Three motor leads lie side by side along the top of a quadcopter's arm, under the propeller. They need protection from grass, grit and a loose blade tip.

Interfaces: the arm's top is flat and 10 mm wide; slots 4.5 and 5.5 mm wide go through it along the middle, under the leads. The leads are 2.3 mm in diameter at 2.4 mm pitch, and lie straight and flat for about 60 mm.

Requirements:
- hold the leads down without pinching them;
- stay within the arm's width and under 10 mm high;
- insulate, since the arm may be metal;
- weigh next to nothing;
- come off when a motor is changed, without cutting the leads;
- 8,000 a year, at a few cents each.

The job is the same at every point along the leads, so the cover can have one constant section: a channel, open below, extruded in PVC and sawn to 40 mm. At 8,000 a year that is only 320 m of profile from one simple die, far cheaper than moulding pieces one by one. PVC insulates the leads above and at the sides, and is tough enough for grit.

Inside, the channel is 7.4 x 2.5 mm. Three leads at 2.4 mm pitch take 7.1 mm, so they lie flat with 0.2 mm above them. The side walls are 1 mm, which makes the cover 9.4 mm wide on a 10 mm arm. The roof is 1.2 mm, less two shallow grooves 0.3 mm deep that follow the lines between the leads. The top edges are rounded by 1 mm, so grass slides off. Because the bottom is open, the cover drops over leads already in place; tape holds it and peels off for a motor change.

The open bottom has a price: the cover alone would put nothing between the leads and the arm. The outer two lie over the edges of the slots, where a metal arm could chafe through their soft silicone and short them, and grit could come up from below. So the tape is double-sided polyester film, 10 mm wide and 60 mm long, laid on the arm over the slots before the leads go down, with leads and cover both on top of it. It insulates the leads from below along their whole flat run and closes the slots to grit. Since the cover stands on it too, the leads keep their 0.2 mm of room. A motor change takes a new strip.

The model, in FreeCAD:

```python
"""Lead cover. A ribbed channel that lies along x over a motor's three leads."""

import FreeCAD as App
import Part
from FreeCAD import Vector

COVER_L = 40
COVER_WALL = 1
LEAD_D, LEAD_PITCH = 2.3, 2.4  # 18 AWG silicone wire


def pair(x, y):
    return [(x, y), (-x, y)]


width, high = 3 * LEAD_PITCH + 0.2, LEAD_D + 0.2
outer_w, outer_h = width + 2 * COVER_WALL, high + COVER_WALL + 0.2

cover = Part.makeBox(COVER_L, outer_w, outer_h, Vector(0, -outer_w / 2, 0))
top_corners = [
    e for e in cover.Edges
    if e.CenterOfMass.z > outer_h - 0.01 and abs(e.CenterOfMass.y) > outer_w / 2 - 0.01
]
cover = cover.makeFillet(COVER_WALL, top_corners)

# open below, where polyester tape on the arm insulates the leads
cover = cover.cut(Part.makeBox(COVER_L, width, high, Vector(0, -width / 2, 0)))

for y, z in pair(LEAD_PITCH / 2, high + COVER_WALL + 0.5):
    cover = cover.cut(Part.makeCylinder(0.6, COVER_L, Vector(0, y, z), Vector(1, 0, 0)))

result = cover
Part.show(result)
```
